This is the housing of a 92 mm cooling fan. The datum is the fan's axis at the outlet face; z runs to the inlet.

1. Standard envelope 92 x 92 x 25 mm, corner holes 4.3 mm on 82.5 mm centres.
2. An 86 mm impeller turns inside at 2,000 rpm, blades from z = 4.7 to 23, hub 33 mm across from z = 4.3.
3. The motor's bearing tube, 7 mm with a flat 3 mm from the axis on its +y side, is glued in. Its board rests at z = 5.
4. The lead, four 1 mm cores already soldered on 11 mm from the axis, opposite the flat, must leave through the -y side and resist a pull.
5. Every corner, on both faces, takes a soft pad from 33.3 to 46.5 mm off the centre lines, sunk 0.5 mm, with a skirt 1.3 mm thick. Its 2.6 mm pegs at (39.8, 35.6) and (35.6, 39.8) grip 4.5 mm below the face.
6. Clips load four corner holes with 8.5 N each.
7. Plastics must be rated V-0. 60,000 a year.

One injection moulding in PBT with 30 % glass, rated V0, combines duct, flanges and motor seat. The throat's radius is 44 mm at its narrowest, 1.0 mm from the impeller. It widens from there both ways, so the mould parts at the struts' front; slides form the room between the flanges.

Four struts, 3.5 mm high, carry a dish 33 mm across and stay about 1.2 mm below the blades. One is 4.6 mm wide and has a groove for the lead. Ribs narrow the groove to 1.7 mm and pinch the cores. The cores leave under a lip with a 1 mm slit, through which they go in one by one. A slot open to the dish's edge lets the motor in with its lead on.

In the 7.15 mm bore, three ribs are crushed 0.05 mm by the tube and centre it while the glue sets. A flat sets its angle. The inlet is stepped and the throat has dimples 0.14 to 0.19 mm deep, which are meant to lower noise; that is to be tested.

The model, in CadQuery:

```python
"""Fan frame."""

import cadquery as cq

FAN, FAN_T, FAN_R, FAN_HOLES, FAN_HOLE_D, FLANGE = 92, 25, 4.5, 82.5, 4.3, 4.5
BORE_R, RING_R, OUTLET_R, STEPS, STEP_W, STEP_H = 44, 46.3, 47, 3, 1.2, 1.6
RIB_R, RIB_W, RIB_Z = 47.6, 1.4, (9.5, 14, 18.5)
STRUT_H, STRUT_W, STRUT_OFF, STRUT_ANGLE, DUCT_W, DUCT_WALL = 3.5, 2.6, 14.7, 47, 4.6, 1
DISH_R, DISH_WALL = 16.5, 1.5
SEAT_OD, SEAT_TOP, TUBE_D, GLUE = 11, 5, 7, 0.15
SEAT_RIBS, SEAT_RIB_R, TUBE_FLAT = 3, 0.5, 3  # crush ribs centre the bearing tube in its glue, and a flat sets its angle
TIGHT = 0.1  # on the diameter, where a moulding grips the motor
LEAD_HOLE_R, LEAD_HOLE_W, LEAD_HOLE_L = 11, 3, 9
GRIP_AT, GRIP_R = (14, 23, 32, 41), 0.45  # ribs that pinch the lead in its groove
NOSE_U, NOSE_R = 10, 1.1  # the round end of the groove's wall, about which the lead turns in
GROOVE_W, GROOVE_H = DUCT_W - 2 * DUCT_WALL, STRUT_H - DUCT_WALL
EXIT_U, LIP_W, LIP_T, LIP_PROUD, LIP_SLIT = 45, 6, 1, 0.5, 1  # so far along its strut the lead turns out through the rim, under a lip
EXIT_X, EXIT_Y, _ = (cq.Location((0, 0, 0), (0, 0, 1), STRUT_ANGLE) * cq.Location((-EXIT_U, -STRUT_OFF, 0))).toTuple()[0]
PIT_R, PIT_DEPTH, PIT_ROWS, PIT_PITCH = 1.5, 0.2, ((17, 15, 11), (13, 18, 10)), 6  # dimples in the throat; a row of each quarter: z, first angle, count
PAD_PROUD, PAD_T, PAD_H, PAD_IN, PAD_OUT, PAD_R, PAD_WALL, PAD_CUT = 1, 1.5, 6.2, 33.3, 46.5, 5, 1.3, 5.3
BOSS_D, BOSS_H, BOSS_CHAMFER = 6.2, 0.3, 0.4
PEGS = [(39.8, 35.6), (35.6, 39.8)]
PEG_D = 2.6


def tube(outer, inner, z0, z1):
    ring = cq.Workplane("XY", origin=(0, 0, z0)).circle(outer / 2)
    if inner:
        ring = ring.circle(inner / 2)
    return ring.extrude(z1 - z0)


def turned(points):
    """The solid of revolution about z of a profile of (r, z)."""
    return cq.Workplane("XZ").polyline(points).close().revolve(360, (0, 0, 0), (0, 1, 0))


def pad_shell():
    """Face and skirt of a pad, as they lie on a corner of the outlet flange."""
    inside = (
        cq.Workplane("XY")
        .box(2 * (PAD_OUT - PAD_WALL), 2 * (PAD_OUT - PAD_WALL), PAD_H, centered=(True, True, False))
        .edges("|Z")
        .fillet(PAD_R - PAD_WALL)
        .translate((0, 0, PAD_T - PAD_PROUD))
    )
    return (
        cq.Workplane("XY", origin=(0, 0, -PAD_PROUD))
        .polyline([(PAD_IN + PAD_CUT, PAD_IN), (PAD_OUT, PAD_IN), (PAD_OUT, PAD_OUT), (PAD_IN, PAD_OUT), (PAD_IN, PAD_IN + PAD_CUT)])
        .close()
        .extrude(PAD_H)
        .edges("|Z")
        .edges(">XY")
        .fillet(PAD_R)
        .cut(inside)
    )


CORNERS = [
    flip * cq.Location((0, 0, 0), (0, 0, 1), 90 * i)
    for flip in (cq.Location(), cq.Location((0, 0, FAN_T), (1, 0, 0), 180))
    for i in range(4)
]


def air_way():
    """The bore: a flared outlet, a drafted throat and a stepped inlet, cut flat where they near the frame's sides."""
    profile = [(0, 0), (OUTLET_R, 0), (BORE_R, STRUT_H), (BORE_R + 0.2, FAN_T - STEPS * STEP_H)]
    for _ in range(STEPS):
        r, z = profile[-1]
        profile += [(r + STEP_W - 0.2, z + 0.3), (r + STEP_W, z + STEP_H)]
    return (
        cq.Workplane("XY")
        .rect(2 * (BORE_R + 0.3), 2 * (BORE_R + 0.3))
        .workplane(offset=STRUT_H)
        .rect(2 * (BORE_R + 0.1), 2 * (BORE_R + 0.1))
        .workplane(offset=FAN_T - STRUT_H)
        .rect(2 * (BORE_R + 0.5), 2 * (BORE_R + 0.5))
        .loft(ruled=True)
        .intersect(turned(profile + [(0, FAN_T)]))
    )


def lead_duct():
    """The groove behind the wide strut, as far as the way out through the rim"""
    side = GROOVE_W / 2
    grips = (
        cq.Workplane("XY")
        .pushPoints([(-u, y) for u in GRIP_AT for y in (-side, side)])
        .circle(GRIP_R)
        .extrude(GROOVE_H)
    )
    return (
        cq.Workplane("XY")
        .moveTo(-EXIT_U - GROOVE_W, -side)
        .lineTo(0, -side)
        .lineTo(0, side)
        .lineTo(-NOSE_U / 2, side)
        .lineTo(-NOSE_U / 2, side + 2 * NOSE_R)
        .lineTo(-NOSE_U, side + 2 * NOSE_R)
        .threePointArc((-NOSE_U + NOSE_R, side + NOSE_R), (-NOSE_U, side))
        .lineTo(-EXIT_U - GROOVE_W, side)
        .close()
        .extrude(GROOVE_H)
        .cut(grips)
        .translate((0, -STRUT_OFF, 0))
        .rotate((0, 0, 0), (0, 0, 1), STRUT_ANGLE)
        .intersect(cq.Workplane("XY").box(FAN, -2 * EXIT_Y, GROOVE_H, centered=(True, True, False)))
    )


def across_rim(x, width, z0, z1):
    """A block from the end of the lead's groove to the frame's side."""
    return (
        cq.Workplane("XY")
        .box(width, FAN / 2 + EXIT_Y, z1 - z0, centered=(True, False, False))
        .translate((x, -FAN / 2, z0))
    )


def throat_pits():
    """The balls that leave the dimples, which are shallow enough to strip off the mould."""
    ball = cq.Workplane("XY").sphere(PIT_R).rotate((0, 0, 0), (0, 0, 1), 180)
    return cq.Compound.makeCompound([
        ball.translate((BORE_R + 0.1 + PIT_DEPTH - PIT_R, 0, z))
        .rotate((0, 0, 0), (0, 0, 1), 90 * quarter + first + i * PIT_PITCH)
        .val()
        for quarter in range(4) for z, first, count in PIT_ROWS for i in range(count)
    ])


def waist():
    """The room between the flanges, round the ribbed ring."""
    ribs = [p for z in RIB_Z for p in ((RING_R, z - RIB_W / 2 - 0.3), (RIB_R, z - RIB_W / 2 + 0.3), (RIB_R, z + RIB_W / 2 - 0.3), (RING_R, z + RIB_W / 2 + 0.3))]
    return turned([(RING_R, FLANGE + 0.15), *ribs, (RING_R, FAN_T - FLANGE - 0.15), (70, FAN_T - FLANGE + 0.35), (70, FLANGE - 0.35)])


def corner_holes():
    return (
        cq.Workplane("XY", origin=(0, 0, -PAD_PROUD))
        .pushPoints([(FAN_HOLES / 2, FAN_HOLES / 2)])
        .circle(FAN_HOLE_D / 2)
        .pushPoints(PEGS)
        .circle(PEG_D / 2)
        .extrude(PAD_PROUD + FLANGE + 0.5)
        .union(cq.Solid.makeCone(
            FAN_HOLE_D / 2 + BOSS_CHAMFER, FAN_HOLE_D / 2, BOSS_CHAMFER,
            pnt=cq.Vector(FAN_HOLES / 2, FAN_HOLES / 2, -BOSS_H),
        ))
    )


def smooth_frame():
    way = air_way()

    spider = turned([(0, 0), (DISH_R - 0.1, 0), (DISH_R, STRUT_H), (SEAT_OD / 2, STRUT_H), (SEAT_OD / 2, SEAT_TOP), (0, SEAT_TOP)])
    for i, width in enumerate((DUCT_W, STRUT_W, STRUT_W, STRUT_W)):
        strut = (
            cq.Workplane("XY", origin=(0, 0, STRUT_H))
            .center(-(FAN / 2 + 2) / 2, -STRUT_OFF)
            .rect(FAN / 2 + 2, width)
            .extrude(-STRUT_H, taper=2)
            .rotate((0, 0, 0), (0, 0, 1), STRUT_ANGLE + 90 * i)
        )
        spider = spider.union(strut)
    tab = (
        cq.Workplane("XY", origin=(0, 0, STRUT_H))
        .polyline([(-29, -STRUT_OFF), (-20, -STRUT_OFF), (-24.7, -7.2), (-29, -7.2)])
        .close()
        .extrude(-DISH_WALL)
        .rotate((0, 0, 0), (0, 0, 1), STRUT_ANGLE)
    )
    spider = spider.union(tab).intersect(way)

    frame = (
        cq.Workplane("XY")
        .box(FAN, FAN, FAN_T, centered=(True, True, False))
        .edges("|Z")
        .fillet(FAN_R)
        .cut(waist())
        .cut(way)
        .union(spider)
    )

    pad = pad_shell().val()
    boss = tube(BOSS_D, 0, -BOSS_H, PAD_T).translate((FAN_HOLES / 2, FAN_HOLES / 2, 0)).val()
    holes = corner_holes().val()
    for corner in CORNERS:
        frame = (
            frame.cut(cq.Workplane(obj=pad.moved(corner)))
            .union(cq.Workplane(obj=boss.moved(corner)))
            .cut(cq.Workplane(obj=holes.moved(corner)))
        )

    frame = (
        frame.cut(tube(2 * (DISH_R - DISH_WALL), SEAT_OD, 0, STRUT_H - DISH_WALL))
        .cut(tube(TUBE_D + GLUE, 0, 0, SEAT_TOP))
        .cut(lead_duct())
    )

    seat_ribs = (
        cq.Workplane("XY")
        .polarArray((TUBE_D - TIGHT) / 2 + SEAT_RIB_R, -90, 360, SEAT_RIBS)
        .circle(SEAT_RIB_R)
        .extrude(SEAT_TOP - 0.3)
    )
    flat = (
        cq.Workplane("XY")
        .box(TUBE_D / 2 + 1, 1, STRUT_H, centered=(True, False, False))
        .translate((0, TUBE_FLAT + GLUE / 2, 0))
    )
    frame = frame.union(seat_ribs).union(flat)

    # the slot under the board is open to the dish's edge, so that the motor goes in with its lead on
    end, half, depth = LEAD_HOLE_L / 2, LEAD_HOLE_W / 2, DISH_R - LEAD_HOLE_R + 1
    lead_hole = (
        cq.Workplane("XY", origin=(0, -LEAD_HOLE_R, 0))
        .moveTo(-end, -depth)
        .lineTo(-end, 0)
        .tangentArcPoint((half, half))
        .lineTo(end - half, half)
        .tangentArcPoint((0, -LEAD_HOLE_W))
        .lineTo(-end + LEAD_HOLE_W, -half)
        .lineTo(-end + LEAD_HOLE_W, -depth)
        .close()
        .extrude(STRUT_H)
    )
    return (
        frame.cut(lead_hole)
        .union(across_rim(EXIT_X, LIP_W, -LIP_PROUD, 0))
        .cut(across_rim(EXIT_X, GROOVE_W, LIP_T - LIP_PROUD, GROOVE_H))
        .cut(across_rim(EXIT_X - (GROOVE_W - LIP_SLIT) / 2, LIP_SLIT, -LIP_PROUD, GROOVE_H))
    )


result = smooth_frame().cut(throat_pits())
```
